A drone's compass mast folds at its foot, and this part locks the joint upright by hand and frees it again, on 150 aircraft a year. Measured upward from the foot's 13 mm shoulder, a slotted post 9.96 mm in diameter reaches 9.5 mm, the hinge pin lies at 6 mm, and the anodised aluminium knuckle above it is 10 mm in diameter from 12 mm up, with an M10 x 1 thread from 15 to 34 mm and a taper ending at 38 mm. A 49 g receiver with a compass sits about 175 mm above the pin and sees 2 g in landings, so nothing magnetic may be used, and the part should stay on the mast while it is folded.

The joint is stiff once a sleeve bridges post and knuckle, so this is a threaded sleeve that screws down onto the foot's shoulder. It is 26 mm long. The lower 16 mm is a plain skirt bored to 10.1 mm, which slides over the 9.96 mm post and the 10 mm knuckle; the upper 10 mm carries the M10 x 1 thread.

Thirteen turns lift the skirt to 13 mm, clear of the post and of the knuckle's shoulder at 12 mm. The thread then still overlaps the knuckle's by 5 mm, so the collar stays on.

The outside is 13 mm, flush with the foot, which leaves a 1.45 mm wall round the skirt. Brass doesn't gall on the aluminium thread and doesn't disturb the compass. Every face is round about one axis, so it is turned from bar. A small lead-in at the skirt's mouth helps it find the post.

The part in build123d (millimetres):

```python
"""Mast collar."""

from build123d import *

LEAD_IN = 0.5
FOOT_NECK = 13
MAST_POST = 10
MAST_COLLAR_L = 26
MAST_COLLAR_NUT = 10
MAST_SKIRT = MAST_POST + 0.1


def revolved(*points):
    """A solid about z from its half section (r, z)."""
    with BuildPart() as piece:
        with BuildSketch(Plane.XZ):
            Polygon(*points, align=None)
        revolve(axis=Axis.Z)
    return piece.part


r, skirt, nut = FOOT_NECK / 2, MAST_SKIRT / 2, MAST_COLLAR_L - MAST_COLLAR_NUT

result = revolved((skirt + 0.3, 0), (r, 0), (r, MAST_COLLAR_L - LEAD_IN), (r - LEAD_IN, MAST_COLLAR_L), (MAST_POST / 2, MAST_COLLAR_L), (MAST_POST / 2, nut), (skirt, nut), (skirt, 0.3))
```
